- Pipe connection on a brazed plate evaporator in a water chiller. Two carry water or glycol, two carry refrigerant, and all four are to be the same piece.
- Lengths count from the outer face of the evaporator's front cover.
- The cover is stainless steel, 2.5 thick, with a hole of 20 for each stub. The whole evaporator is joined in one pass through a brazing furnace.
- Later a copper pipe, 15.88 outside and 13.88 inside, is torch-brazed to the outer end.
- After that, foam insulation covers the front up to 8.8 from the cover. The pipe's joint has to lie outside it.
- Pressure: up to 30 bar on the refrigerant side.
- No aluminium or plain steel may touch the liquid.
- 6,000 a year.

Two brazed joints, made at different times, shape this stub. It is round all over, so I turn it from stainless steel 316, which suits the furnace, the water and the refrigerant.

At the cover a spigot of 19.9 enters the 20 hole and ends flush with the inside. It centres the stub in the furnace, and a foot 25 wide lies on the cover round it. At 30 bar the pressure pushes on the 20 hole with 3 × 314 = 942 N. The spigot's braze alone, π × 19.9 × 2.5 = 156 mm², would carry that at 6 MPa.

The outer end has a socket of 16, 12 deep, which leaves the pipe 0.06 a side for the solder. A step down to the 14 bore stops the pipe, and as the pipe's own bore is 13.88, the flow meets hardly any edge.

The stub is 22.3 long. The socket therefore begins 10.3 from the cover, beyond the foam's 8.8, and the torch stays away from the furnace joint. Outside it is 22, so 3 of wall surrounds the socket.

The model, in CadQuery:

```python
"""Evaporator stub."""

import cadquery as cq

BEND_D = 7.94
EVAP_X = 708
PLATE_PITCH = 2.4
PLATES = 18
EVAP_COVER = 2.5
PORT_D = 20
STUB_END = 640
SOCKET = 12
EVAP_FRONT = EVAP_X - PLATES * PLATE_PITCH - EVAP_COVER
PIPE_D, SMALL_D, THIN_D, DISCHARGE_D = 15.88, 9.52, 6.35, 12
SEAT = {THIN_D: 6.4, BEND_D: 8, SMALL_D: 9.6, DISCHARGE_D: 12.1, PIPE_D: 16}  # solder sockets


def round_body(line):
    """All that lies between a line of (radius, length) and the axis."""
    points = [(0, line[0][1]), *line, (0, line[-1][1])]
    return cq.Workplane("XZ").polyline(points).close().revolve(360, (0, 0, 0), (0, 1, 0))


STUB_D, STUB_BORE, STUB_H, STUB_SPIGOT = 22, 14, EVAP_FRONT - STUB_END, PORT_D - 0.1
STUB_OUTSIDE = [(STUB_D / 2 - 0.5, STUB_H), (STUB_D / 2, STUB_H - 0.5), (STUB_D / 2, 5), (12.5, 3.5), (12.5, 0)]
STUB_SOCKET = [(SEAT[PIPE_D] / 2 + 0.5, STUB_H), (SEAT[PIPE_D] / 2, STUB_H - 0.5), (SEAT[PIPE_D] / 2, STUB_H - SOCKET)]

stub = (
    round_body(STUB_OUTSIDE)
    .union(cq.Workplane("XY").circle(STUB_SPIGOT / 2).extrude(-EVAP_COVER))
    .faces(">Z")
    .workplane(origin=(0, 0, STUB_H))
    .hole(STUB_BORE)
    .cut(round_body(STUB_SOCKET))
)

result = stub
```
